- Holds the sockets where a travelling tower's floor cables plug in, upright at the end of a cable trough.
- The trough is a steel U, 176 wide outside and 50 high, with 6 mm walls, standing on the floor. Datum: floor level, middle of the trough.
- One multi-pole connector: flange 130 × 45, rear shell 80 × 28, screws M6 at 110 spacing.
- Two welding sockets for 500 A each: flange 40 × 76, rear body 24 across, screws M6 at 56 spacing.
- A bed plate's edge lies 88 to one side of the middle. A cable chain passes overhead at about 500.
- Unplugging pulls with about 300 N.
- Spatter, dust and boots.
- Quantity: 24 a year.

Three sockets have to fit across 176 mm, because the bed closes one side. Lying flat, the connector's 130 mm flange would leave no room beside it for the two others. I stand it upright in the middle and put a welding socket 58 mm to each side. That leaves 15.5 mm between flanges and 10 mm to the panel's edges.

The plate is 176 × 160 mm, so it matches the trough's width and can be welded round the end of the U. The connector's flange keeps 15 mm above and below.

It is laser-cut from 6 mm S235. That gives the M6 screws one diameter of thread, so no nuts are needed behind. Pulling a plug with 300 N, 30 mm above the trough's rim, bends the 132 mm left between the cut-outs with about 11 MPa.

The model, in FreeCAD:

```python
"""Track panel, drawn lying flat: y points up, and the origin is the plate's middle, 80 above the floor.

The trough's end meets the face at z = 0; the sockets' flanges sit on the other face.
"""

import FreeCAD as App
import Part
from FreeCAD import Vector

LEAD_HOLE = 25
PLUG_WINDOW = (84, 32, 6)
PANEL_T = 6
TROUGH_W = 170
TROUGH_T = 6
TRACK_PANEL_H = 160
TRACK_POLE_Y = 58


def grid(xs, ys):
    return [(x, y) for x in xs for y in ys]


def both(half):
    return -half, half


PLUG_BOLTS = grid(both(55), (0,))
POLE_BOLTS = grid((0,), both(28))


def centred(w, h, t, r=0):
    box = Part.makeBox(w, h, t, Vector(-w / 2, -h / 2, 0))
    if r:
        box = box.makeFillet(r, [e for e in box.Edges if e.BoundBox.ZLength > t / 2])
    return box


def rods(d, t, points):
    return [Part.makeCylinder(d / 2, t, Vector(x, y, 0)) for x, y in points]


def plug_opening(t, angle=0):
    tools = [centred(PLUG_WINDOW[0], PLUG_WINDOW[1], t, PLUG_WINDOW[2])] + rods(6, t, PLUG_BOLTS)
    return [s.rotated(Vector(0, 0, 0), Vector(0, 0, 1), angle) for s in tools]


def pole_opening(t, at):
    return rods(LEAD_HOLE, t, [at]) + rods(6, t, [(at[0] + x, at[1] + y) for x, y in POLE_BOLTS])


panel = centred(TROUGH_W + TROUGH_T, TRACK_PANEL_H, PANEL_T)
openings = plug_opening(PANEL_T, 90)
for y in both(TRACK_POLE_Y):
    openings += pole_opening(PANEL_T, (y, 0))

result = panel.cut(openings)
Part.show(result)
```
